- Turns at 60 rpm, one way, and carries one gear and four cams that time a drum and bell machine.
- Datum: the middle of the gear; distances along the axis in mm, plus toward the belt side.
- Gear: 15 wide, centred on 0, bore 17, keyway for a 5 mm key.
- Bearings: bore 15, 11 wide, inner faces at ±48. On the plus side a loose tube, 21 outside, fills the space from gear to bearing.
- Cams: bore 15, 8 wide, at 70 to 78 and 82 to 90 on both sides, with 5 mm keyways that must all point the same way as the gear's.
- A spacer lies between each bearing and the first cam, and a 4 mm shim between the two cams of each end. An M6 × 16 screw with a 1.6 washer clamps each end stack.
- Torque: 17 N m rated, 30 N m peak, which a jam may put on one end.
- Yearly need: 200.

The gear sets the order of steps. It slides on from the plus side against a 21 mm collar, which also backs the minus bearing. The gear seat is 17 mm, so the gear passes over the 15 mm bearing seat without scraping it.

I turn the shaft from C45, 179 mm long. It ends at ±89.5, half a millimetre inside the outer cams, so the end washers clamp the cams and not the shaft. The 17 mm seat likewise stops at 47, short of the bearing, so the tube takes the clamping. The M6 threads are 17 mm deep.

The three key seats lie in one line and are milled in one setting, which keeps the cams in time. Each is 3 mm deep. Under the cams' seats that leaves 1.5 mm of wall over the 6 mm threaded hole. Even a 12 mm core, with that hole 1.5 mm off its middle and a wall whose mean line encloses 64 mm², carries 30 N m at 30,000 / (2 × 64 × 1.5) = 156 MPa in shear. Normalised C45 yields in shear at about 0.58 × 305 = 177 MPa, so the shaft stands a jam, but with little to spare.

CAD program (FreeCAD, mm):

```python
"""Camshaft. z = 0 is the middle of the gear, +z points toward the belt side; the bearing seats are 15 k6"""

import FreeCAD as App
import Part
from FreeCAD import Vector

SLIP = 0.02  # slip fit, off the shaft
RACE = 0.01  # interference of a bearing ring
EDGE = 0.5  # lead-in chamfer
PITCH = {4: 0.7, 5: 0.8, 6: 1, 8: 1.25}
BEARING = {"6202": (15, 35, 11), "6001": (12, 28, 8), "626": (6, 19, 6)}
KEY_W = 5
KEY_SEAT = 3
GEAR_W = 15
SHAFT_D, SHOULDER_D, GEAR_SEAT_D = 15, 21, 17
BEARING_Y = 48  # inner face of the main bearings
BEARING_OUT_Y = BEARING_Y + BEARING["6202"][2]
END_TAP = 17  # depth of the M6 thread in the shaft ends
CAM_T, GONG_CAM_Y, BELL_CAM_Y = 8, 70, 82


def turned(points):
    """A body of revolution about z through (r, z) points."""
    section = Part.makePolygon([Vector(r, 0, z) for r, z in [*points, points[0]]])
    return Part.Face(section).revolve(Vector(0, 0, 0), Vector(0, 0, 1), 360)


def tap_drill_depth(d, depth):
    return depth + 2.5 * PITCH[d]


def tapped(d, depth):
    """The room of a blind tapped hole that goes down from z = 0."""
    core, floor = (d - PITCH[d]) / 2, -tap_drill_depth(d, depth)
    return turned([(0, 0), (d / 2, 0), (d / 2, -depth), (core, -depth), (core, floor), (0, floor - 0.6 * core)])


def key_seat(d, z, length):
    """The pocket of a key on the +x side of a shaft."""
    x, r = d / 2 - KEY_SEAT, KEY_W / 2
    z0, z1 = z - length / 2, z + length / 2
    a, b = Vector(x, r, z0 + r), Vector(x, r, z1 - r)
    c, e = Vector(x, -r, z1 - r), Vector(x, -r, z0 + r)
    slot = Part.Wire([
        Part.LineSegment(a, b).toShape(),
        Part.Arc(b, Vector(x, 0, z1), c).toShape(),
        Part.LineSegment(c, e).toShape(),
        Part.Arc(e, Vector(x, 0, z0), a).toShape(),
    ])
    return Part.Face(slot).extrude(Vector(KEY_W, 0, 0))


def shaft(steps, threads):
    """steps: (diameter, from z, to z), in order. Steps down and both ends are chamfered; threads: (size, depth, z) of the ends that are tapped."""
    points = [(0, steps[0][1])]
    for before, (d, z0, z1), after in zip([(0,), *steps], steps, [*steps[1:], (0,)]):
        points += [(d / 2 - EDGE, z0), (d / 2, z0 + EDGE)] if d - before[0] > 3 * EDGE else [(d / 2, z0)]
        points += [(d / 2, z1 - EDGE), (d / 2 - EDGE, z1)] if d - after[0] > 3 * EDGE else [(d / 2, z1)]
    body = turned(points + [(0, steps[-1][2])])
    for size, depth, z in threads:
        hole = tapped(size, depth)
        hole.Placement = App.Placement(Vector(0, 0, z), App.Rotation(Vector(1, 0, 0), 180 if z == steps[0][1] else 0))
        body = body.cut(hole)
    return body


CAM_END = BELL_CAM_Y + CAM_T - EDGE
CAM_KEY_Y, CAM_KEY_L, GEAR_KEY_L = (GONG_CAM_Y + BELL_CAM_Y + CAM_T) / 2 - 1, 18, 14
CAMSHAFT_KEYS = ((SHAFT_D, -CAM_KEY_Y, CAM_KEY_L), (GEAR_SEAT_D, 0, GEAR_KEY_L), (SHAFT_D, CAM_KEY_Y, CAM_KEY_L))

body = shaft([(SHAFT_D - SLIP, -CAM_END, -BEARING_OUT_Y), (SHAFT_D + RACE, -BEARING_OUT_Y, -BEARING_Y), (SHOULDER_D, -BEARING_Y, -GEAR_W / 2),
              (GEAR_SEAT_D - SLIP, -GEAR_W / 2, BEARING_Y - 1), (SHAFT_D + RACE, BEARING_Y - 1, BEARING_OUT_Y), (SHAFT_D - SLIP, BEARING_OUT_Y, CAM_END)],
             [(6, END_TAP, -CAM_END), (6, END_TAP, CAM_END)])
for seat in CAMSHAFT_KEYS:
    body = body.cut(key_seat(*seat))

result = body
Part.show(result)
```
